An open HTD 5M belt, 15 mm wide, pulls a machine slide. This part joins both belt ends to the slide. Datum: the pulley's axis for x, the fixed bed for z, the part's own middle for y along the belt.

- Belt strand: tooth side at x = 15.35, back at x = 17.1, middle at z = 16. Teeth are 2.1 mm high at 5 mm pitch.
- Slide: flat face at z = 30, with two 4.5 mm holes at x = 8, y = ±5.5 and 5.5 mm of metal under the M4 heads.
- A flat plate closes over the belt's back, with 3.4 mm holes at y = ±15, z = 5 and 27.
- Strand pull: up to 190 N.
- Room: x from 1.2, y within ±24, z above 0; the other strand runs at negative x, and the clamp passes a 12 mm high sensor on the bed that reaches x = 1.2.
- The belt must be replaceable on the machine.

Quantity: 900 a year.

Grip has to come from the belt's teeth, not from squeezing, so that a new belt seats at the same pitch each time. Eight grooves at 5 mm pitch take four teeth of each end. At 190 N that is about 48 N a tooth.

The block is 40 mm long and milled from 6061, grooves first. Each groove is 3.3 mm wide for a tooth of about 3 mm. It is 18.3 mm long, so that its round ends lie outside the 15 mm belt. The belt's back lies in a channel 15.6 mm wide and 1.75 mm deep, exactly its thickness. The closing plate therefore seats on the lands beside it and only keeps the teeth in.

Four M3 threads go right through. Two M4 threads, 9 mm deep, enter from the top behind the grooves. The underside stops at z = 1.5, clear of the bed.

CAD program (build123d, mm):

```python
"""Belt clamp."""

from functools import cache
from math import radians, tan
from build123d import *

def grid(wide, long, u=0, v=0):
    """The four corners of a hole pattern about (u, v)."""
    return [(u + a * wide / 2, v + b * long / 2) for b in (-1, 1) for a in (-1, 1)]


def row(first, pitch, count):
    return [first + k * pitch for k in range(count)]


PITCH = {3: 0.5, 4: 0.7, 5: 0.8, 6: 1, 8: 1.25}
DRIVE_H = 30
BELT_PITCH = 5
BELT_W = 15
BELT_MID = 16
PULLEY_D = 30.7
BELT_BACK = 1.75
TOOTH_H = 2.1
CLAMP_L, CLAMP_T, CLAMP_GAP = 40, 13, 1.5
CLAMP_HOLES, CLAMP_TOP_HOLES = grid(30, 22, 0, BELT_MID), [(8, -5.5), (8, 5.5)]


def top(z, points):
    return [Pos(x, y, z) for x, y in points]


def right(x, points):
    return [Pos(x, y, z) * Rot(0, 90, 0) for y, z in points]


def sunk(spots, depth):
    return [spot * Pos(0, 0, -depth) for spot in spots]


DOWN = (Align.CENTER, Align.CENTER, Align.MAX)
CUT = Mode.SUBTRACT


def drill(spots, d, depth, point=False):
    with Locations(*spots):
        Cylinder(d / 2, depth, align=DOWN, mode=CUT)
    if point:
        with Locations(*sunk(spots, depth)):
            Cone(0, d / 2, d / 2 / tan(radians(59)), align=DOWN, mode=CUT)


def tap(spots, m, depth, blind=False):
    drill(spots, m, depth)
    if blind:
        drill(spots, round(m - PITCH[m] + 0.01, 1), depth + 2.5 * PITCH[m], point=True)


def block(x0, x1, y0, y1, z0, z1, mode=Mode.ADD):
    with Locations((min(x0, x1), min(y0, y1), min(z0, z1))):
        Box(abs(x1 - x0), abs(y1 - y0), abs(z1 - z0), align=Align.MIN, mode=mode)


def window(spots, wide, long, radius, depth):
    for spot in spots:
        with BuildSketch(Plane(spot)) as sketch:
            if 2 * radius < min(wide, long):
                RectangleRounded(wide, long, radius)
            else:
                SlotOverall(max(wide, long), 2 * radius, rotation=90 * (long > wide))
        extrude(sketch.sketch, -depth, mode=CUT)


@cache
def make_belt_clamp():
    """Both ends of the belt lie in its grooves, and the clamp plate seats on the lands beside them. x is measured from the pulley's axis, y from the clamp's middle and z from the bed."""
    face, land, channel = PULLEY_D / 2, PULLEY_D / 2 + BELT_BACK, BELT_W / 2 + 0.3
    with BuildPart() as part:
        block(face - CLAMP_T, land, -CLAMP_L / 2, CLAMP_L / 2, CLAMP_GAP, DRIVE_H)
        block(face, land, -CLAMP_L / 2, CLAMP_L / 2, BELT_MID - channel, BELT_MID + channel, CUT)
        grooves = [(y, BELT_MID) for y in row(-3.5 * BELT_PITCH, BELT_PITCH, 8)]
        window(right(land, grooves), BELT_W + 3.3, 3.3, 1.65, BELT_BACK + TOOTH_H + 0.1)
        tap(right(land, CLAMP_HOLES), 3, CLAMP_T + BELT_BACK)
        tap(top(DRIVE_H, CLAMP_TOP_HOLES), 4, 9, blind=True)
    return part.part


result = make_belt_clamp()
```
